This is the load-bearing top of a screwing machine's base; 100 a year, indoors. Datum: midline x = 0, base front y = 0.

- Flanks 1,380 mm apart have 15 mm ledges: M5 at x ±682, y 100, 330, 560; 6 mm dowels at y 410.
- Four 22 mm posts, M5, at x ±205, y 85 and 540.
- Above lies a 1.5 mm skin. The front panel's 1.5 mm flange lies under it, back to y 70. The rear cover is at y 598.5.
- Two slide modules, centred at x ±287, press 200 N each. From each centre: M5 at ±51, y 106 and 496, and at +13, y 85; 6 mm dowels at +50, y 156 and 456.
- Their 57 mm square motors hang at x −274 and 300, y 560, and come out rearwards.
- Screw feeders: M5 at x ±546 and ±656, y 500.
- The skin: M4 at x ±668, y 58 and 588, and at x ±176 and ±420, y 245 and 477. Its grommets, at x ±468, y 560 and x ±202, y 165, need 28 mm holes below them.
- Home sensors: M3 at x ±202, y 121.5 and 138.5. Hose clips: M4 at x ±455, y 497. Earth lug, from below: M4 at x 560, y 530.
- Two ribs hang below the front edge on M4 screws at x ±22, y 54 and 65.

Fitters must reach the electrics below from above.

I need a flat, light plate with many holes and a few accurate ones. Aluminium 6061 plate, 12 mm thick, is cut by laser; a router then cuts the rebate, dowel slot and counterbores, and the threads follow in a jig. The laser leaves out the five round dowel holes, which it can't cut closely enough. The router drills them in the same clamping as the slot, and they are reamed: 6.02 mm for the flank's, 5.98 mm for the modules' four.

Six windows open most of the electrics to hand. Between them a solid strip 195 mm wide stays under each module. Spanning 455 mm from post to post, it sags 200 x 455³ / (48 x 69,000 x 28,080) = 0.2 mm, before the module stiffens it. At 8 mm it would sag 3.4 times as much. The thickness also gives the M5 threads and the modules' dowels 12 mm to hold in.

The windows end at y 468. The fuses, at y 466 to 524, and the vacuum ejectors, at y 513 to 577, lie behind them under solid plate, and the safety relay, contactors, mains terminals and valve island show only their front ends, so there the need to reach the electrics from above is missed. To meet it, the middle rear window must run on to y 540, over the fuses and the relay, and the skin must open as far; the strips under the modules keep their width. On the base's floor the contactors, terminals and valve island must move 45 mm forward, and the ejectors to x ±400, y 355, all under the outer windows. Until then fitters work on those from the rear, with the rear cover off.

The motor bays are 61 mm wide and open to the rear edge, so a motor, once lowered clear of its module, slides out. Its pulley must come off first: 22 mm is free under the motor, and the bare shaft needs 21 mm to come clear, but the pulley 24 mm. A 1.5 mm rebate along the front sinks the panel's flange flush under the skin. Screw heads lie in 6.5 mm counterbores for the same reason. One flank dowel has a round hole and the other a slot along x, so the two never fight over the 1,364 mm between them.

The model, in build123d:

```python
"""Deck. The plate under the stainless skin"""

from build123d import *

CLEARANCE = {3: 3.4, 4: 4.5, 5: 5.5, 8: 9}  # ISO 273, medium
COUNTERBORE = {3: 6.5, 4: 8, 5: 10}
DOWEL_PRESS = 5.98
DOWEL_SLIP = 6.02
LEAD_IN = 0.5
SHEET = 1.5
SIDES = (-1, 1)  # left, right


def grid(first, second):
    return [(a, b) for a in first for b in second]


def about(half, middle=0):
    return middle - half, middle + half


def shifted(spots, places):
    return [(a + u, b + v) for a, b in places for u, v in spots]


BASE_W = 1400
BASE_D = 600
BACK = BASE_D - SHEET
RIM = 10
DECK_T = 12
DECK_W = BASE_W - 2 * RIM - 1
DECK_FRONT = 47
FLANGE_END = 70
LEDGE_X = BASE_W / 2 - 18
POSTS = grid(about(205), (85, 540))
CHEEK_DECK_SCREWS = (100, 330, 560)
DECK_SCREWS, DECK_SINK = POSTS + grid(about(LEDGE_X), CHEEK_DECK_SCREWS), 6.5
CHEEK_DOWEL_Y = 410  # lines up the two flanks
DECK_DOWELS = grid(about(LEDGE_X), (CHEEK_DOWEL_Y,))
HATCHES = grid((about(150, -510), about(165), about(150, 510)), ((78, 235), (255, 468)))  # over the electrics
CORNER_SCREW_X, FLANGE_SCREW_Y, LID_SCREWS_Y = 668, 58, (245, 477)
MIDDLE_LID_SCREWS, SIDE_LID_SCREWS = grid(about(176), LID_SCREWS_Y), [(CORNER_SCREW_X, FLANGE_SCREW_Y), *grid((420,), LID_SCREWS_Y)]
LID_SCREWS = MIDDLE_LID_SCREWS + [(s * x, y) for s in SIDES for x, y in SIDE_LID_SCREWS]
SKIN_SCREWS = grid(about(CORNER_SCREW_X), (588,)) + LID_SCREWS
RIBS = grid(about(22), (0,))
RIB_HOLES = grid((0,), (54, 65))
DECK_CLIP = (468, 497)
CLIP_REACH = 13
HOSE_HOLES, SENSOR_WAYS, GROMMET_HOLE = grid(about(DECK_CLIP[0]), (560,)), grid(about(202), (165,)), 20
DECK_EARTH = (560, 530)
MOTOR_W = 57
Y_SPAN = 475
SENSOR_HOLES = grid((0,), about(8.5))
Y_MODULE_X = 287
Y_FRONT = 56
Y_BODY_SCREWS = grid(about(51), (50, 440))
Y_DOWELS = grid((50,), (100, 400))
Y_BELT_X = 13
Y_IDLER = 29
Y_DECK_SCREWS = [*Y_BODY_SCREWS, (Y_BELT_X, Y_IDLER)]  # all pass through the slide module into the deck
Y_SENSOR = (202, 130)  # on the deck
PRESENTER_X, PRESENTER_Y = 601, 296
STAND_SCREWS = grid(about(55), (204,))


def way(side):
    """The unit vector of "+X", "-Y" and so on."""
    return tuple(int(side[0] + "1") * (axis == side[1]) for axis in "XYZ")


def on(side, level, spots=((0, 0),)):
    """Places on the face at that level which looks toward side; spots give the other two coordinates, in x, y, z order."""
    k = "XYZ".index(side[1])
    return [Plane((*spot[:k], level, *spot[k:]), x_dir=way("+Y" if k == 0 else "+X"), z_dir=way(side)).location for spot in spots]


def block(x, y, z, mode=Mode.ADD):
    """A box between two values on each axis."""
    with Locations((min(x), min(y), min(z))):
        Box(*(max(span) - min(span) for span in (x, y, z)), align=Align.MIN, mode=mode)


def drill(places, d, depth):
    with Locations(*places):
        Cylinder(d / 2, depth, align=(Align.CENTER, Align.CENTER, Align.MAX), mode=Mode.SUBTRACT)


def sink(places, d, mouth):
    """A 90 degree cone from the mouth down to d."""
    with Locations(*places):
        Cone(d / 2, mouth / 2, (mouth - d) / 2, align=(Align.CENTER, Align.CENTER, Align.MAX), mode=Mode.SUBTRACT)


def counterbore(places, m, depth, through):
    drill(places, CLEARANCE[m], through)
    drill(places, COUNTERBORE[m], depth)


def seat(places, d, depth):
    """Close bores with a lead-in."""
    drill(places, d, depth)
    sink(places, d, d + 2 * LEAD_IN)


def pad(places, width, height, radius, depth, mode=Mode.ADD):
    """Rounded rectangles that stand out of a face."""
    with BuildSketch(*places) as outline:
        RectangleRounded(width, height, radius)
    extrude(outline.sketch, depth, mode=mode)


def pocket(places, width, height, radius, depth):
    pad(places, width, height, radius, -depth, Mode.SUBTRACT)


def window(level, x, y, radius, depth):
    """A pocket from above, between two values on x and two on y."""
    pocket(on("+Z", level, [(sum(x) / 2, sum(y) / 2)]), max(x) - min(x), max(y) - min(y), radius, depth)


def slot(places, travel, width, depth, turn=90):
    with BuildSketch(*places) as outline:
        SlotCenterToCenter(travel, width, rotation=turn)
    extrude(outline.sketch, -depth, mode=Mode.SUBTRACT)


def dowel_holes(places, depth, slot_depth=None, turn=0):
    """A reamed hole for the first dowel; for the second, a slot that points at the first."""
    seat(places[:1], DOWEL_SLIP, depth)
    slot(places[1:], 2, DOWEL_SLIP, slot_depth or depth, turn)


Y_ORIGINS = grid(about(Y_MODULE_X), (Y_FRONT,))
MODULE_SCREWS = shifted(Y_DECK_SCREWS, Y_ORIGINS)
MODULE_DOWELS = shifted(Y_DOWELS, Y_ORIGINS)
MOTOR_BAYS = [(about(MOTOR_W / 2 + 2, x + Y_BELT_X), (y + Y_IDLER + Y_SPAN - 44, BASE_D + 10)) for x, y in Y_ORIGINS]
PRESENTER_ORIGINS = grid(about(PRESENTER_X), (PRESENTER_Y,))
DECK_THREADS = {
    3: shifted(SENSOR_HOLES, grid(about(Y_SENSOR[0]), Y_SENSOR[1:])),
    4: SKIN_SCREWS + grid(about(DECK_CLIP[0] - CLIP_REACH), DECK_CLIP[1:]),
    5: MODULE_SCREWS + shifted(STAND_SCREWS, PRESENTER_ORIGINS),
}

with BuildPart() as deck:
    block(about(DECK_W / 2), (DECK_FRONT, BACK - 0.5), (0, DECK_T))
    block(about(DECK_W / 2), (DECK_FRONT, FLANGE_END + 1), (DECK_T - SHEET, DECK_T), Mode.SUBTRACT)
    for x, y in HATCHES + MOTOR_BAYS:
        window(DECK_T, x, y, 6, DECK_T)
    drill(on("+Z", DECK_T, HOSE_HOLES + SENSOR_WAYS), GROMMET_HOLE + 8, DECK_T)
    counterbore(on("+Z", DECK_T, DECK_SCREWS), 5, DECK_SINK, DECK_T)
    counterbore(on("+Z", DECK_T, shifted(RIB_HOLES, RIBS)), 4, DECK_SINK, DECK_T)
    drill(on("+Z", DECK_T, [DECK_EARTH]), 4, DECK_T)
    seat(on("+Z", DECK_T, MODULE_DOWELS), DOWEL_PRESS, DECK_T)
    dowel_holes(on("-Z", 0, DECK_DOWELS), DECK_T)
    for m, spots in DECK_THREADS.items():
        drill(on("+Z", DECK_T, spots), m, DECK_T)

result = deck.part
```
